At each end of a small stepper motor's stator, the coil ends must be kept off the metal boss of the end cap. One piece should serve both ends; at the rear it also carries a ring-shaped circuit board.

Heights are from the stator's end face:
- boss: 11.195 mm in diameter, passing through the middle;
- eight coils, whose inner faces lie 6.3 mm from the axis, with lanes 0.85 mm wide between them;
- slot mouths in the stator, midway between coils: 1.05 mm wide, from 5.6 to 6.6 mm radius, free for location. The rotor turns inside at 11.10 mm diameter;
- board: bore 12.7 mm, underside at 3.0 mm.

It goes in after winding and is varnished in place. Coils reach about 70 °C. The yearly need is 6,000, plus a sister range.

The piece is a thin sleeve moulded in PA6, which insulates and allows walls of 0.6 mm.

Outside it is eight-sided, 12.6 mm across, so that each flat backs one coil. Inside it tapers from 11.40 to 11.34 mm for draft and still passes the 11.195 mm boss.

Eight wedges, 1 mm wide and 1.5 mm long, push into the slot mouths. They set the sleeve's angle and centre without touching the coils. Their inner faces lie at 5.8 mm radius, 0.25 mm clear of the rotor.

The sleeve is 3 mm high. Above it a 12.5 mm collar, 0.4 mm high, centres the board's bore. Eight ledges, 0.6 mm wide, reach out to 7.2 mm radius through the lanes between the coils and support the board from below. At the front end the collar and ledges do no work, but one mould then makes both pieces.

The part in build123d (millimetres):

```python
"""Insulator. A sleeve that keeps the coil ends off the bearing boss; the rear one carries the board."""

from math import radians, tan
from build123d import *

DRAFT = 1
POLES = 8
SHOE_BACK = 6.2
SLOT_COAT = 0.1
COIL_FROM = SHOE_BACK + SLOT_COAT
POLE_PITCH = 360 / POLES
INSULATOR_ID, INSULATOR_H, BOARD_SEAT_D, BOARD_SEAT_H = 11.4, 3, 12.5, 0.4
WEDGE_W, WEDGE_T, WEDGE_L, WEDGE_RADIUS = 1, 0.8, 1.5, 6.2
LEDGE_W, LEDGE_RADIUS = 0.6, 7.2
UP = (Align.CENTER, Align.CENTER, Align.MIN)
DOWN = (Align.CENTER, Align.CENTER, Align.MAX)


def disc(d, start, end, mode=Mode.ADD):
    with Locations((0, 0, start)):
        Cylinder(d / 2, end - start, align=UP, mode=mode)


def octagon(across, corner=0):
    """A flat faces each pole."""
    with BuildSketch() as section:
        RegularPolygon(across / 2, POLES, major_radius=False, rotation=POLE_PITCH / 2)
        if corner:
            fillet(section.vertices(), corner)
    return section.sketch


height = INSULATOR_H + BOARD_SEAT_H
with BuildPart() as insulator:
    extrude(octagon(2 * COIL_FROM), INSULATOR_H)
    disc(BOARD_SEAT_D, INSULATOR_H, height)
    with PolarLocations(0, POLES, POLE_PITCH / 2):  # ledges for the board, between the coils
        Box(LEDGE_RADIUS, LEDGE_W, INSULATOR_H, align=(Align.MIN, Align.CENTER, Align.MIN))
    Cone(INSULATOR_ID / 2, INSULATOR_ID / 2 - height * tan(radians(DRAFT / 2)), height, align=UP, mode=Mode.SUBTRACT)
    with PolarLocations(WEDGE_RADIUS, POLES, POLE_PITCH / 2):  # wedges locate it in the slots' mouths
        Box(WEDGE_T, WEDGE_W, WEDGE_L, align=DOWN)

result = insulator.part
```
